At the far end of its swing, an air-driven vane needs something fixed to land on. The chamber is 29 mm in diameter and 18 mm long, round a hub of up to 10.4 mm, and both end walls have a 5 mm pocket, 2 mm deep, at radius 10.5 mm. A 1.5 mm fillet joins the chamber's wall to each end wall. The vane is 5 mm thick over its rubber faces and must stop with its middle plane 45 degrees from the radius through the pockets. Air fed through a 1 mm hole has to pass this stop freely to reach the vane. The vane presses with up to 204 N at radius 8.5 mm, at 5 to 60 °C, and 20,000 are needed a year.

This part takes a push but must not seal. I mould it in PBT with 30% glass, parted at mid-length.

A post with a 4.95 mm pin at each end stands in the pockets, its back 0.04 mm from the chamber wall. The push meets it at 45 degrees, 144 N outward and 144 N sideways. The pins have only 0.025 mm of play all round, so they meet the pockets before the back meets the wall, and I count all 204 N on them: about 7.8 MPa in shear on each hollow pin and 21 MPa in bending at its root, both low for this resin. The back keeps the part from turning on its pins.

The stop faces lie 2.5 mm off the shaft's axis, parallel to the arriving vane, and run from 6 to 12 mm out. Over a length of 11 mm they spread the load to under 4 MPa on the rubber. There is one on each side, so the part can't be fitted the wrong way round.

The nose stays 0.5 mm off the hub. Along the post that opens about 9 mm², against 0.8 mm² in the feed hole. A groove runs round the post and stays empty.

CAD program (CadQuery, mm):

```python
"""Narrow stopper."""

import math
import cadquery as cq

CHAMBER_D = 29
CHAMBER_L = 18
PIN_CIRCLE_R = 10.5
PAD_T = 5
DRAFT = 0.6
STOP_END_PLAY, STOP_BACK_PLAY = 0.15, 0.04
STOP_W, STOP_NOSE_R, STOP_NOSE_W, STOP_SHOULDER_R = 9.6, 5.7, 4, 8.7
PIN_D = 4.95
PIN_H = 1.8
PIN_LEAD = 0.4
PIN_CORE_D = 2.6
WING_L = 11
WING_ROOT = 6
BARB_R, BARB_BACK = 12, 2.6
GROOVE_W, GROOVE_H, GROOVE_IN_R, GROOVE_OUT_R, RING_GROOVE_D, LAND_R = 2, 1.3, 7.2, 13.2, 7.6, 12
BACK_GROOVE_W = 2.4  # the groove along the post's back
CHAMBER_R, CHAMBER_END = CHAMBER_D / 2, CHAMBER_L / 2
STOP_END = CHAMBER_END - STOP_END_PLAY
GROOVE_Z = STOP_END - GROOVE_H


def polar(radius, angle):
    return radius * math.cos(math.radians(angle)), radius * math.sin(math.radians(angle))


def both_sides(corners):
    """A half outline and its mirror image about x = 0."""
    return [*reversed(corners), *[(-x, y) for x, y in corners]]


def within_chamber(corners, side):
    """A stopper's section, with its sides at x = +-side and its back on the chamber wall."""
    back_r = CHAMBER_R - STOP_BACK_PLAY
    foot = (side, -math.sqrt(back_r**2 - side**2))
    return (
        cq.Workplane("XY")
        .polyline(both_sides([*corners, foot]))
        .threePointArc((0, -back_r), foot)
        .close()
    )


def stopper(wing):
    """A stopper on -y: a post with a pin at each end and an empty groove all round, and the wings that the vane lands on."""
    nose = [(STOP_NOSE_W / 2, -STOP_NOSE_R), (STOP_W / 2, -STOP_SHOULDER_R)]
    post = within_chamber(nose, STOP_W / 2).extrude(GROOVE_Z, taper=DRAFT)
    wings = within_chamber([nose[0], *wing], wing[-1][0]).extrude(WING_L / 2, taper=DRAFT)

    top = cq.Workplane("XY", origin=(0, 0, GROOVE_Z))
    lands = (
        top.polyline(both_sides([*nose, (STOP_W / 2, -LAND_R)]))
        .close()
        .offset2D(-0.1, "intersection")
        .extrude(GROOVE_H)
    )
    ring_groove = (
        cq.Workplane("XY", origin=(0, -PIN_CIRCLE_R - 2, GROOVE_Z))
        .slot2D(4 + RING_GROOVE_D, RING_GROOVE_D, 90)
        .extrude(GROOVE_H)
    )
    gap = cq.Workplane("XY", origin=(0, 0, GROOVE_Z)).rect(GROOVE_W + 0.2, CHAMBER_D).extrude(GROOVE_H)
    half = post.union(wings).union(lands.cut(ring_groove).cut(gap))

    for start, end, width in ((0, GROOVE_IN_R, GROOVE_W), (GROOVE_OUT_R, CHAMBER_D, BACK_GROOVE_W)):
        groove = (
            cq.Workplane("XY", origin=(0, -(start + end) / 2, GROOVE_Z))
            .rect(width + 0.1, end - start)
            .extrude(-GROOVE_Z, taper=DRAFT)
        )
        half = half.cut(groove)

    pin = (
        cq.Workplane("XY", origin=(0, -PIN_CIRCLE_R, GROOVE_Z))
        .circle(PIN_D / 2)
        .extrude(GROOVE_H + PIN_H)
        .faces(">Z")
        .edges()
        .chamfer(PIN_LEAD)
    )
    core = (
        cq.Workplane("XY", origin=(0, -PIN_CIRCLE_R, 0))
        .circle(PIN_CORE_D / 2)
        .extrude(STOP_END + PIN_H, taper=-DRAFT)
    )
    half = half.union(pin).cut(core)
    return half.mirror("XY", union=True)


def make_narrow_stopper():
    along, across = cq.Vector(*polar(1, -45)), cq.Vector(*polar(1, -135))
    root, tip, barb = (
        along * r + across * t
        for r, t in ((WING_ROOT, PAD_T / 2), (BARB_R, PAD_T / 2), (BARB_R, PAD_T / 2 + BARB_BACK))
    )
    return stopper([(root.x, root.y), (tip.x, tip.y), (barb.x, barb.y)])


result = make_narrow_stopper()
```
